- Makes a depth-setting ring click from notch to notch, and marks its position.
- It sits on a flat of a spindle housing, 10.5 mm from the ring's axis and 7.2 wide. Two M2 screws with 3.8 mm heads stand 4.2 apart across it.
- Datum: the line of those screws. The flat runs from 4.5 above to 7 below.
- Ring: 22.6 outside, top edge 9 below the datum at the usual setting, with a 1.1 mm chamfer. It moves 3 down at most.
- Notches: 25, round, 1 mm radius, centred 11.6 from the axis, running 7 down from the ring's top.
- Between notches it is lifted by 0.8, and has to return every time.
- Brass dust, finger grease. One a machine, 400 machines a year.

A flat leaf is enough, laser-cut from hard 301 strip, since the notches lie deeper than the ring's rim and the flat already sets the leaf at the right depth. No bend is needed.

The tongue reaches 13 mm below the screws, 4 into the notches, so it still engages when the ring has moved 3 down. It tapers from 1.2 to 0.9 wide. The notch narrows inward, so both edges of the tongue touch its flanks and the ring has no play.

Thickness is 0.2. Lifted by 0.8 over the 8.2 mm from the screw heads to the rim, the leaf sees about 1.5 × 190,000 × 0.2 × 0.8 / 8.2² = 680 MPa, which full-hard 301 bears. Twice the thickness would double that and pass its yield.

Above the tongue the leaf widens to 8.4, room for two 2.2 mm holes; two screws keep it from swinging.

CAD program (build123d, mm):

```python
"""Pointer. A leaf whose tongue clicks into the micrometer's notches; its screws are at y = 0."""

from build123d import *

Z = Vector(0, 0, 1)
PITCH = {2: 0.4, 2.5: 0.45, 3: 0.5, 4: 0.7, 5: 0.8}
MICRO_Z = 5
MICRO_LONG = 21
POINTER_T = 0.2
POINTER_Z = 35
POINTER_SCREWS = (-2.1, 2.1)
HOLE_TABLE = []  # every hole that has been put in a piece, as on its drawing


def toward(point, direction):
    """A place whose z points along direction."""
    return Location(Plane(Vector(point), z_dir=direction))


def prism(plane, points, depth, corner=0, mode=Mode.ADD):
    with BuildSketch(plane) as outline:
        with BuildLine():
            Polyline(*points, close=True)
        make_face()
        if corner:
            fillet(outline.vertices(), corner)
    extrude(outline.sketch, depth, dir=plane.z_dir, mode=mode)


def holes(points, out, d, depth, kind="drilled", through=True, pitch=None, seat=None, sink=0):
    """Holes into the face whose normal is out. kind: drilled, tapped, reamed, bored or milled; seat: a counterbore's diameter and depth; sink: a 90 degree mouth's diameter."""
    pitch = pitch or (PITCH[d] if kind == "tapped" else 0)
    HOLE_TABLE.extend(dict(at=Vector(p), out=out, d=d, depth=depth, kind=kind, through=through, pitch=pitch, seat=seat, sink=sink) for p in points)
    down = dict(align=(Align.CENTER, Align.CENTER, Align.MAX), mode=Mode.SUBTRACT)
    with Locations(*[toward(p, out) for p in points]):
        Cylinder(d / 2, depth, **down)
        if pitch and not through:
            Cylinder((d - pitch) / 2, depth + 2 * pitch, **down)
        if seat:
            Cylinder(seat[0] / 2, seat[1], **down)
        if sink:
            Cone(d / 2, sink / 2, (sink - d) / 2, **down)


rim = MICRO_Z + MICRO_LONG - POINTER_Z
half = [(0.45, rim - 4), (0.6, rim + 0.3), (4.2, rim + 4.5), (4.2, 3)]
with BuildPart() as leaf:
    prism(Plane.XY, half + [(-x, y) for x, y in reversed(half)], POINTER_T)
    holes([(x, 0, POINTER_T) for x in POINTER_SCREWS], Z, 2.2, POINTER_T)

result = leaf.part
```
